Supply wires in a small robot joint twist above an encoder disc of 37 mm diameter that spins at 3,030 rpm; a guard has to separate them. From the joint's axis, three M3 standoffs stand at 29 mm radius, at 60°, 180° and 300°, and an 8 mm axle turns through the centre. The guard rests on the standoffs, 14 mm above a circuit board, and holds a 13 × 13 mm sensor below it by two M2 screws, 15 mm out along the 204° line and 4 mm to either side. Two screws of the disc's read head, with 5 mm washers, stand 27.1 mm out along the 115° line and 9 mm to either side; a driver must reach them from above. Plugs that pull upward begin at x = 17.75 mm, within y = ±20.3 mm. The wires weigh little. 12,000 a year.

I make the guard a flat stamping of 1.5 mm 5052-H32 aluminium: a round plate with three ears.

Its radius of 24.5 mm covers the disc and the sensor. The read head's screws lie 28.6 mm from the axis, so their washers stay 1.5 mm outside the plate's edge and a driver comes straight down on them. A larger plate reaching the standoffs all round would cover them. Instead, three ears 7 mm wide run out to the standoffs, with 3.4 mm holes.

On the plug side the plate is cut off straight at x = 15.75 mm, which leaves 2 mm for the plugs to lift out, and 1.7 mm at the cut's rounded ends. The cost is that 2.75 mm of the disc's edge lies uncovered there, so the wires must arch well above it.

The axle has a 10 mm hole, 1 mm clear all round. The sensor's holes are 2.4 mm, which gives its M2 screws a little room for setting.

The model, in OpenSCAD:

```openscad
// Small cover plate.

$fn = 96;

CLEAR_2 = 2.4;
CLEAR_3 = 3.4;
COVER_T = 1.5;
READER_SCREW_X = 9.5;
READER_SCREW_Y = 4;

post_r = 29;
post_angles = [60, 180, 300];
axle_d = 8;
magnet_d = 18;
reader_angle = 204;
cover_r = 24.5;
power_size = [4.5, 8, 12];
motor_size = [4.5, 12.6, 12];
power_at = [23, 11.5];
motor_at = [20, -14];
reader_r = magnet_d / 2 - 3.5;

eps = 0.01;

// Places on a circle, each with its x looking outward.
module around(r, angles) {
    for (a = angles) rotate(a) translate([r, 0]) children();
}

module reader_screws() {
    rotate(reader_angle)
        for (side = [1, -1])
            translate([reader_r + READER_SCREW_X, side * READER_SCREW_Y]) children();
}

module slot(length, width) {
    hull()
        for (side = [1, -1])
            translate([side * length / 2, 0]) circle(d = width);
}

module rounded_rectangle(length, width, r) {
    offset(r = r) square([length - 2 * r, width - 2 * r], center = true);
}

front = min(power_at[0] - power_size[0], motor_at[0] - motor_size[0] / 2) - 2;
post_y = post_r * sin(post_angles[0]);

linear_extrude(height = COVER_T)
difference() {
    union() {
        circle(r = cover_r);
        around(post_r - 5, post_angles) slot(10, 7);
    }
    translate([front + 15, 0]) rounded_rectangle(30, 2 * post_y - 8, 4);
    circle(r = axle_d / 2 + 1);
    around(post_r, post_angles) circle(d = CLEAR_3);
    reader_screws() circle(d = CLEAR_2);
}
```
